The last part of a robot arm: users bolt their tools to it, and a reducer turns it.

- Tool side, ISO 9409-1-80-6-M8: six M8 threads and an 8 mm pin hole on an 80 mm circle, 100 mm spigot, 50 mm H7 recess.
- Reducer side: a 70 mm output disc with nine M6 threads on a 38 mm circle and a 20 mm bore, which a sealing cap must close against grease. The reducer's fixed case lies 6 mm behind the disc's face, and a lip seal closes the gap between the two. An O-ring in the disc's face, in a groove from 23.2 to 28.8 mm across, seals against the flange. The reducer's fast input shaft, 20 mm across, stands 1 mm out of that face, and the screw in its end 6 mm.
- The wrist's fixed barrel, 118 mm across, ends level with that face.
- Tool face at most 30 mm from the disc.
- A 5 mm gauge hole in the rim marks the zero position, where it lines up with one in the barrel. Seen from the tool, it lies 45° anticlockwise from the pin hole.
- Load 45 kg, its centre 200 mm ahead and 100 mm off axis. Torque 120 N m, peaks of 240.
- Tools are changed often. IP65. 600 a year.

Threads that are used often and a face that must keep its size call for steel. I turn it from tempered 42CrMo4 and blacken it, since paint would spoil the fits.

The flange is 116 mm across, and its tool face lies 24 mm from the reducer. The nine M6 screws sit inside the 50 mm recess. Their counterbores reach 24.5 mm from the axis and just fit. At 7 mm deep they sink the heads below the recess floor, clear of any tool's spigot. Friction holds 9 × 16 kN × 0.15 × 0.019 m = 410 N m, against a peak of 240.

At the back, a 3 mm skirt fits over the 70 mm disc and centres the flange, still 3 mm off the fixed case. The rim stays 1 mm off the barrel.

The M8 holes are blind, so no water gets through them. It does get behind the flange by the 1 mm gap at the rim, and there the reducer's lip seal and the O-ring in its disc must keep it out. The 20 mm bore goes through and takes the cap near its outer end, clear of the input shaft's screw. The holes in the face are made in one set-up, and the gauge hole in a jig.

CAD program (CadQuery, mm):

```python
"""Tool flange."""

import math
import cadquery as cq


FLANGE_OUT = 162
LEAD_IN = 0.5
PITCH = {3: 0.5, 4: 0.7, 5: 0.8, 6: 1, 8: 1.25, 10: 1.5, 12: 1.75, 16: 2, 24: 3}
CLEAR = {3: 3.4, 4: 4.5, 5: 5.5, 6: 6.6, 8: 9, 10: 11, 12: 13.5, 16: 17.5, 24: 26}
DRILL_POINT, JIG_POINT = 140, 118

# The hand's cycloidal reducer. Screw circles are (across, count, thread).
REDUCER_CARRIER, REDUCER_CARRIER_SCREWS, REDUCER_BORE = 70, (38, 9, 6), 20


def zero_hole():
    """Each axis has one in both its links. At its zero they lie side by side, and take the two pins of the mastering gauge"""
    return drilled(5, 6, 4.8, 6, JIG_POINT)


HAND_FRONT = -138
TWIST_ZERO = 45  # degrees from the y axis toward the x axis, where the gauge hole lies
FLANGE_D, FLANGE_THICK = 116, FLANGE_OUT + HAND_FRONT
ISO_CIRCLE, ISO_SPIGOT, ISO_RECESS, ISO_DEPTH = 80, 100, 50, 6  # ISO 9409-1-80-6-M8


def broken(profile):
    """A turned profile in which a third number chamfers that corner."""
    out = []
    for k, p in enumerate(profile):
        for q in (profile[k - 1], profile[(k + 1) % len(profile)]) if len(p) > 2 else ():
            share = p[2] / math.dist(p[:2], q[:2])
            out.append((p[0] + (q[0] - p[0]) * share, p[1] + (q[1] - p[1]) * share))
        if len(p) == 2:
            out.append(p)
    return out


def spun(profile):
    """The solid of a profile (radius, height) about the z axis."""
    return cq.Workplane("XZ").polyline(profile).close().revolve(360, (0, 0), (0, 1))


def drilled(d, depth, drill, deep, point):
    """A hole of diameter d to its depth, over a pilot drill that goes deep and ends in a point of that angle."""
    tip = drill / 2 / math.tan(math.radians(point / 2))
    profile = [(0, 1), (d / 2, 1), (d / 2, -depth), (drill / 2, -depth)]
    if deep > depth:
        profile.append((drill / 2, -deep))
    return spun([*profile, (0, -deep - tip)]).val()


TOOL_FLANGE = broken([
    (REDUCER_CARRIER / 2, -3, LEAD_IN),
    (41, -3),
    (41, 1),
    (FLANGE_D / 2, 1, 1),
    (FLANGE_D / 2, FLANGE_THICK - ISO_DEPTH, 1),
    (ISO_SPIGOT / 2, FLANGE_THICK - ISO_DEPTH),
    (ISO_SPIGOT / 2, FLANGE_THICK, LEAD_IN),
    (ISO_RECESS / 2, FLANGE_THICK, LEAD_IN),
    (ISO_RECESS / 2, FLANGE_THICK - ISO_DEPTH),
    (REDUCER_BORE / 2, FLANGE_THICK - ISO_DEPTH),
    (REDUCER_BORE / 2, 3),
    (REDUCER_BORE / 2 + 1, 3),
    (REDUCER_BORE / 2 + 1, 0),
    (REDUCER_CARRIER / 2, 0),
])

tool_face = cq.Workplane("XY", origin=(0, 0, FLANGE_THICK))
recess_floor = cq.Workplane("XY", origin=(0, 0, FLANGE_THICK - ISO_DEPTH))
across, count, thread = REDUCER_CARRIER_SCREWS

tool_screw = drilled(8, 14, round(8 - PITCH[8] + 0.01, 1), 14 + 3 * PITCH[8], DRILL_POINT)
tool_pin = drilled(8, 9, 7.8, 10, DRILL_POINT)
gauge_hole = zero_hole()

# the gauge hole's place on the rim
zero_x, zero_y = math.sin(math.radians(TWIST_ZERO)), math.cos(math.radians(TWIST_ZERO))
zero_face = cq.Workplane(cq.Plane(
    origin=(FLANGE_D / 2 * zero_x, FLANGE_D / 2 * zero_y, 10),
    xDir=(0, 0, 1),
    normal=(zero_x, zero_y, 0),
))

result = (
    spun(TOOL_FLANGE)
    # tool screws
    .copyWorkplane(tool_face)
    .polarArray(ISO_CIRCLE / 2, 30, 360, 6)
    .cutEach(lambda loc: tool_screw.moved(loc), True)
    # tool pin
    .copyWorkplane(tool_face)
    .pushPoints([(ISO_CIRCLE / 2, 0)])
    .cutEach(lambda loc: tool_pin.moved(loc), True)
    # carrier screws
    .copyWorkplane(recess_floor)
    .polarArray(across / 2, 180 / count, 360, count)
    .cboreHole(CLEAR[thread], 11, 7)
    # zero hole
    .copyWorkplane(zero_face)
    .pushPoints([(0, 0)])
    .cutEach(lambda loc: gauge_hole.moved(loc), True)
)
```
